Level floor inside a cargo robot: it passes the deck's load to the chassis and carries the electronics. Origin at the robot's centre, front −y, mm.

- Pillars below, M6: (±108,−105), (±165,116), (±36,214).
- Deck posts above, M6: (±89,−92), (±107,138). Worst loads: 800 N on each rear post, 1,100 N on one front post.
- Units above, M4: (±55,−58), (±55,48), (−160,−123), (−160,−17), (160,−128), (160,−12).
- Camera stands, M4: (±121,−178), (±89,−201), (±30,−222), (±20,227).
- Shell standoffs, M4: (±220,−45), (±90,230). Connector standoffs, M5: (±67,−227).
- Boards, M3: (±85,82), (±85,188), (13,188), (2,152), (±55,−138), (±55,−72).
- Below: lidar, M3, (±21,−247), (±21,−205); screen wall, M4, (±22,−115).
- Cable bundles, 20 mm: (±100,102), (±155,30), (−50,66), (−70,−107), (0,202). Lidar plug: (0,−207).
- Room: 490 wide, y −265 to 267.
- 1,000 a year, indoors.

The rear posts stand between pillars, 62 mm from one and 104 mm from the other, so the plate must bend. 800 N there makes about 31 N m. If a strip 100 mm wide carries it, 4 mm of steel sees about 120 MPa, half the yield of S235.

A flat laser-cut plate suits this: the many holes need no tool, and its outline follows the shell at 486 × 527.5 mm. Four millimetres also holds an M4 thread of nearly six turns, so units, stands and boards screw straight into the plate without loose nuts. Pillars, posts and lidar get clearance holes.

The two connector standoffs are screwed from below, with countersunk heads that lie flush. Seven 25 mm holes take rubber grommets with a 20 mm bore for the cables, and a 20 × 10 mm window passes the lidar's plug. Threads and countersinks are cut in one jig and masked before powder coating.

One cable hole lies 3 mm behind its bundle's place, at (−50,69). Its grommet has a lip 29 mm across, which at (−50,66) would reach forward to y = 51.5, but the foot of the motor driver, the unit screwed down at (±55,48), ends at y = 53 and would land 1.5 mm onto it. At (−50,69) the lip clears the foot by 1.5 mm, and the battery's two leads, 7 and 3 mm thick, still rise straight through the 20 mm bore.

CAD program (FreeCAD, mm):

```python
"""Middle plate."""

import math
import FreeCAD as App
import Part
from FreeCAD import Vector

SIDES = (1, -1)  # the robot's left (+x), then its right
WALL = 2.5  # mouldings
CLEAR = {2.2: 2.5, 2.9: 3.3, 3: 3.4, 4: 4.5, 5: 5.5, 6: 6.6}
BAND_PLAN = (250, (280, 290, 168, 335), (272, 300, 170, 470))
MID_Z, MID_T, MID_INSET = 221, 4, 7
MID_TOP = MID_Z + MID_T
PILLARS = [(s * x, y) for x, y in ((108, -105), (165, 116), (36, 214)) for s in SIDES]
POSTS = [(s * x, y) for x, y in ((89, -92), (107, 138)) for s in SIDES]
STANDOFFS = [(s * x, y) for x, y in ((220, -45), (90, 230)) for s in SIDES]
PILOTS = [(s * 67, 0) for s in SIDES]
BAND_Z = 220
SLOT_WALL_Y = -129
SLOT_WALL_SCREWS = [(s * 22, 14) for s in SIDES]
BAND_LEAN = 1.6
BAND_CREASE = 263
SCOOP = [(BAND_Z - 6, 11), (238, 12.5), (252, 8), (BAND_CREASE, 0)]  # z, how far the front recedes
DEPTH_AT = (130, -225, 287)
DEPTH_TURN = 35
REAR_WINDOW_Z = 270
DRIVER_Y = -5
DRIVER_SCREWS = [(s * 55, t * 53) for t in SIDES for s in SIDES]
POWER_BOARD, POWER_AT, POWER_PROPS = (180, 116), (0, 135), [(13, 53), (2, 17)]  # two more posts take the push of its plugs
CONTROL_BOARD, CONTROL_AT = (120, 76), (0, -105)
HUB_AT = (-160, -70)
HUB_SCREWS = [(0, 53), (0, -53)]
RESERVE_AT = (160, -70)
RESERVE_SCREWS = [(0, 58), (0, -58)]
LIDAR_Y = -226
LIDAR_SCREWS = [(s * 21, t * 21) for t in SIDES for s in SIDES]
CAMERA = (66, 18, 12)
PLUG_WAY = (20, 10, 2)  # passes a USB plug
STAND_SCREW = (20, 27)
DOWN_STAND_Y = -240
DOWN_STAND_SCREW = (30, 18)
WAY_D, MOTOR_WAYS, LAMP_WAYS = 25, [(s * 100, 102) for s in SIDES], [(s * 155, 30) for s in SIDES]
BATTERY_WAY = (-50, 69)  # 3 behind its cables' place, so that the grommet's lip clears the motor driver's foot
NOSE_WAY = (-70, -107)
TAIL_WAY = (0, 202)
LIDAR_WAY = (0, LIDAR_Y + 19)
MID_WAYS = [*MOTOR_WAYS, *LAMP_WAYS, BATTERY_WAY, NOSE_WAY, TAIL_WAY]
MAST_Y = -227
UP = Vector(0, 0, 1)
DOWN = Vector(0, 0, -1)


def tan(degrees):
    return math.tan(math.radians(degrees))


def polar(r, degrees):
    return r * math.cos(math.radians(degrees)), r * math.sin(math.radians(degrees))


def rod(at, way, d, length, draft=0):
    """A cylinder from a point along a direction; with draft it widens on the way."""
    if draft:
        return Part.makeCone(d / 2, d / 2 + length * tan(draft), length, at, way)
    return Part.makeCylinder(d / 2, length, at, way)


def bore(holes):
    """The drills for a list of holes: (point on the face, direction, diameter, depth[, countersink])."""
    tools = [rod(Vector(*at) - way * 0.5, way, d, depth + 0.5) for at, way, d, depth, *_ in holes]
    return tools + [rod(Vector(*at) - way, way, sink[0] + 2, (sink[0] - d) / 2 + 1.1, -45) for at, way, d, _, *sink in holes if sink]


def plan_arcs(plan, end, recede=0):
    """Side, corner and end arc of a plan's quarter (end -1 the front, 1 the rear): centre, radius, first and last angle."""
    half, (length, r_end, r_corner, r_side) = plan[0], plan[1 if end < 0 else 2]
    a, b = Vector(0, length - recede - r_end, 0), Vector(half - r_side, 0, 0)
    d, ra, rb = (b - a).Length, r_end - r_corner, r_side - r_corner
    e, along = (b - a) * (1 / d), (ra * ra - rb * rb + d * d) / (2 * d)
    c = max((a + e * along + Vector(-e.y, e.x, 0) * (s * math.sqrt(ra * ra - along * along)) for s in SIDES), key=lambda p: p.x + p.y)
    first, second = (math.degrees(math.atan2((c - o).y, (c - o).x)) for o in (b, a))
    return [(Vector(o.x, end * o.y, 0), r, end * u, end * v) for o, r, u, v in ((b, r_side, 0, first), (c, r_corner, first, second), (a, r_end, second, 90))]


def plan_wire(plan, inset, z=0, recede=0):
    halves = []
    for end in (-1, 1):
        side, corner, nose = ([o + Vector(*polar(r - inset, u + (v - u) * f), z) for f in (0, 0.5, 1)] for o, r, u, v in plan_arcs(plan, end, recede * (end < 0)))
        over = lambda arc: [Vector(-p.x, p.y, z) for p in arc[::-1]]
        halves.append([side, corner, [nose[0], nose[2], over(nose)[2]], over(corner), over(side)])
    return Part.Wire([Part.Arc(*arc).toShape() for arc in halves[1] + [arc[::-1] for arc in halves[0][::-1]]])


def band_inset(z, more=0):
    return more + (z - BAND_Z) * tan(BAND_LEAN)


def through(holes, top, t):
    """Upright holes through a plate: (x, y, diameter[, countersink])."""
    return [((x, y, top), DOWN, d, t + 1, *sink) for x, y, d, *sink in holes]


def sized(places, *size):
    return [(x, y, *size) for x, y in places]


def spread(origins, places):
    return [(x + u, y + v) for x, y in origins for u, v in places]


def corners_of(size, inset=5):
    return [(s * (size[0] / 2 - inset), t * (size[1] / 2 - inset)) for t in SIDES for s in SIDES]


def stand_place(side):
    """Where a camera stand sits on the middle plate (side 0: at the rear); the camera looks along its -y."""
    if not side:
        y = BAND_PLAN[2][0] - band_inset(REAR_WINDOW_Z, WALL + 2) - CAMERA[2]
        return App.Placement(Vector(0, y, MID_TOP), App.Rotation(UP, 180))
    front = App.Placement(Vector(side * DEPTH_AT[0], DEPTH_AT[1], MID_TOP), App.Rotation(UP, side * DEPTH_TURN))
    return front * App.Placement(Vector(0, WALL + 2 + CAMERA[2], 0), App.Rotation())


STANDS = [stand_place(s) for s in (*SIDES, 0)]
STAND_BOLTS = [tuple(place.multVec(Vector(s * STAND_SCREW[0], STAND_SCREW[1], 0)))[:2] for place in STANDS for s in SIDES]
STAND_BOLTS += [(s * DOWN_STAND_SCREW[0], DOWN_STAND_Y + DOWN_STAND_SCREW[1]) for s in SIDES]
POWER_SCREWS = corners_of(POWER_BOARD) + POWER_PROPS
BOARD_POSTS = spread([POWER_AT], POWER_SCREWS) + spread([CONTROL_AT], corners_of(CONTROL_BOARD))
UNIT_BOLTS = spread([(0, DRIVER_Y)], DRIVER_SCREWS) + spread([HUB_AT], HUB_SCREWS) + spread([RESERVE_AT], RESERVE_SCREWS)
PILOT_PLACES, SLOT_WALL_BOLTS = spread([(0, MAST_Y)], PILOTS), spread([(0, SLOT_WALL_Y)], SLOT_WALL_SCREWS)
MID_CUT = sized(PILLARS + POSTS, CLEAR[6]) + sized(MID_WAYS, WAY_D) + sized(spread([(0, LIDAR_Y)], LIDAR_SCREWS), CLEAR[3] + 0.6)
MID_TAPPED, MID_SUNK = sized(STANDOFFS + STAND_BOLTS + UNIT_BOLTS + SLOT_WALL_BOLTS, 4) + sized(BOARD_POSTS, 3), sized(PILOT_PLACES, CLEAR[5], 11.2)
MID_SUNK_HOLES = [((x, y, 0), UP, d, MID_T + 1, sink) for x, y, d, sink in MID_SUNK]

plate = Part.Face(plan_wire(BAND_PLAN, MID_INSET, 0, SCOOP[1][1] - 2)).extrude(UP * MID_T)

length, width, radius = PLUG_WAY
plug_way = Part.makeBox(length, width, MID_T + 2, Vector(LIDAR_WAY[0] - length / 2, LIDAR_WAY[1] - width / 2, -1))
plug_way = plug_way.makeFillet(radius, [e for e in plug_way.Edges if e.BoundBox.ZLength > MID_T])

plate = plate.cut([plug_way] + bore(through(MID_CUT + MID_TAPPED, MID_T, MID_T) + MID_SUNK_HOLES))

result = plate
Part.show(result)
```
